- Carries a motor's rotor and drives a strain wave gear in a robot joint: 3000 rpm, 1.4 Nm at peak.
- All positions run from the rear face of the wave generator's hub, positive toward the brake.
- Wave generator's hub: −9 to 0, bore Ø18 with a flat 8.6 mm from the axis, which ends at −1; the last 1 mm is round. An M18 × 1 nut in front clamps it with 2 kN; the shaft may reach −15.
- Grease seal: lip on Ø20, +1 to +5.
- Ball bearings: bore 20, inner rings Ø23.8; +6 to +13 and +36 to +43.
- Rotor: bore Ø23, +16.5 to +34.5, fitted from the rear.
- Brake hub: +46.5 to +59.6; encoder ring: +60 to +63. Both have Ø18 bores; the hub has the same flat, from +47.5 on, and the ring's set screw needs one.
- A Ø14 cable tube turns slowly inside.
- 1,500 a year.

One piece must keep gear, rotor and encoder true, so all its seats are turned on one axis and then ground. 42CrMo4 can be hardened for the seal's track.

The 77 mm shaft has a Ø15 bore, which leaves 0.5 mm round the cable tube. A Ø23.8 collar between front bearing and rotor stops both. The rotor's seat is Ø22.95, for a bond 0.025 mm thick, and its rear shoulder stops the second bearing. All diameters behind it are smaller, so the rotor can slide on.

Milled flats at both ends drive the wave generator and brake hub, and give the encoder's set screw a seat. The nut therefore only clamps.

The thread ends in a Ø16.7 relief. This is the thinnest wall, 0.85 mm, with 42 mm² of section: 2 kN gives 47 MPa. The driving torque leaves the shaft behind it and doesn't pass through it.

The model, in CadQuery:

```python
"""Large motor shaft. Z runs toward the brake from the joint's output face; the rear face of the wave generator's hub, the brief's zero, is at z = 37."""

import math
import cadquery as cq

SLIP = 0.015
TIGHT = 0.006
BOND = 0.025
EDGE = 0.3
SEAL = 4
SHAFT_BORE_R = 7.5
SHAFT_END_R = 9
JOURNAL_R = 10
NOSE_GAP = 1
PLATE = 5.5
PLATE_PILOT = 2
PLATE_WEB = 1.5
WAVE_GAP = 1
SHAFT_NOSE = 5
SHAFT_THREAD = 4
RELIEF = 1.5
RELIEF_R = 8.35
SHAFT_FLAT = 0.4
COLLAR = 0.4
ENCODER_HUB = 3
ENCODER_GAP = 0.5

reducer_length = 46
teeth = 9
setback = 1  # of cup and wave generator, from the reducer's rear face
dish = 8  # in the wave generator; the carrier's nose stands in it, with the lip seal and the front bearing
bearing_ring_r = 11.9
bearing_width = 7
stack = 18
end_turns = 3
brake = 14

rotor_seat_r = bearing_ring_r - COLLAR
gear_z = reducer_length - setback
shoulder_z = gear_z - dish
nose_z = shoulder_z + NOSE_GAP
front_bearing_z = nose_z + SEAL + 1
floor_z = front_bearing_z + bearing_width
stack_z = floor_z + 0.5 + end_turns
plate_z = stack_z + stack + end_turns + 0.5 + PLATE_PILOT
brake_z = plate_z + PLATE
rear_bearing_z = brake_z - PLATE_WEB - WAVE_GAP - bearing_width
generator_z = shoulder_z - teeth
shaft_z = generator_z - SHAFT_NOSE
relief_z = shaft_z + SHAFT_THREAD
encoder_z = brake_z + brake + ENCODER_GAP
shaft_end_z = encoder_z + ENCODER_HUB


def chamfered(points):
    """An outline of (r, z) corners; a third number chamfers that corner."""
    out = []
    for k, p in enumerate(points):
        if len(p) == 2:
            out.append(p)
            continue
        for q in (points[k - 1], points[(k + 1) % len(points)]):
            share = p[2] / math.dist(p[:2], q[:2])
            out.append((p[0] + (q[0] - p[0]) * share, p[1] + (q[1] - p[1]) * share))
    return out


bore, seat, end = SHAFT_BORE_R, SHAFT_END_R + TIGHT, SHAFT_END_R - SLIP
journal, relief = JOURNAL_R + TIGHT, relief_z + RELIEF

shaft_section = [
    (bore, shaft_z),
    (SHAFT_END_R, shaft_z, SHAFT_END_R - RELIEF_R),
    (SHAFT_END_R, relief_z),
    (RELIEF_R, relief_z),
    (RELIEF_R, relief),
    (seat, relief),
    (seat, shoulder_z),
    (journal, shoulder_z, 0.2),
    (journal, floor_z),
    (bearing_ring_r, floor_z),
    (bearing_ring_r, stack_z),
    (rotor_seat_r - BOND, stack_z),
    (rotor_seat_r - BOND, rear_bearing_z, 0.2),
    (journal, rear_bearing_z),
    (journal, brake_z + 1, 0.2),
    (end, brake_z + 1),
    (end, shaft_end_z, EDGE),
    (bore, shaft_end_z),
]

# From and to along the shaft: under the wave generator, and under the brake's hub and the encoder ring.
shaft_flats = [(shaft_z, shoulder_z - 0.5), (brake_z + 1.5, shaft_end_z)]

motor_shaft = (
    cq.Workplane("XZ")
    .polyline(chamfered(shaft_section))
    .close()
    .revolve(360, (0, 0), (0, 1))
)
for z0, z1 in shaft_flats:
    motor_shaft = motor_shaft.cut(
        cq.Workplane("XY", origin=(SHAFT_END_R - SHAFT_FLAT - BOND, 0, z0))
        .box(2, 2 * SHAFT_END_R, z1 - z0, centered=(False, True, False))
    )

result = motor_shaft
```
